We need the plate that joins each corner post of a robot pedestal to a concrete floor. Take the post's centre as datum, with x and y pointing outward from the pedestal. The post is a closed steel tube, 80 mm along x and 160 mm along y, welded on. Two 15 mm ribs brace it: one along y, centred at x = -22, from y = 80 to 202; one along x, centred at y = -31, from x = 40 to 180. The plant supplies M20 floor anchors.

When both arm drives peak, a post pulls up or presses down with 20 kN. The plate may reach 250 mm outward in x and 280 mm in y. It must serve all four corners, left and right. The pedestal is painted and sees some spray. Make 600 a year.

The plate has to spread 20 kN from the post to anchors that a fitter can reach. I cut it by laser from 20 mm S235, which welds readily to post and ribs. It measures 340 x 350 mm and is shifted outward from the post, so that the anchors lie outside the pedestal.

Five 22 mm holes, 135 mm apart, form an L along the two outer edges and clear both ribs. If the row furthest out in x took the whole pull, its lever from the post's face would be 121 mm: 20,000 × 121 / (350 × 20² / 6) = 104 MPa, even without the ribs.

A sixth 22 mm hole lies under the post and vents the closed tube during welding. The plate is flat and plain on both faces, so turning it over gives the opposite hand, and one drawing serves all corners. The corners have a 10 mm radius.

The part in FreeCAD (millimetres):

```python
"""Foot. The origin is the plate's centre, so the post's centre lies at (-26, -40); POST_AT and FOOT_AT are measured from the pedestal's middle."""

import FreeCAD as App
import Part
from FreeCAD import Vector

PLATE = 20
POST_AT = (346, 315)
FOOT, FOOT_AT = (340, 350), (372, 355)
FOOT_HOLES = [(-135, 135), (0, 135), (135, 135), (135, 0), (135, -135)]


def holes(shape, points, d, z0, z1):
    return shape.cut([Part.makeCylinder(d / 2, z1 - z0, Vector(x, y, z0)) for x, y in points])


foot = Part.makeBox(FOOT[0], FOOT[1], PLATE, Vector(-FOOT[0] / 2, -FOOT[1] / 2, 0))
foot = foot.makeFillet(10, [e for e in foot.Edges if e.BoundBox.ZLength > PLATE / 2])
foot = holes(foot, FOOT_HOLES, 22, 0, PLATE)  # M20 anchors
foot = holes(foot, [(POST_AT[0] - FOOT_AT[0], POST_AT[1] - FOOT_AT[1])], 22, 0, PLATE)  # vents the post

result = foot
Part.show(result)
```
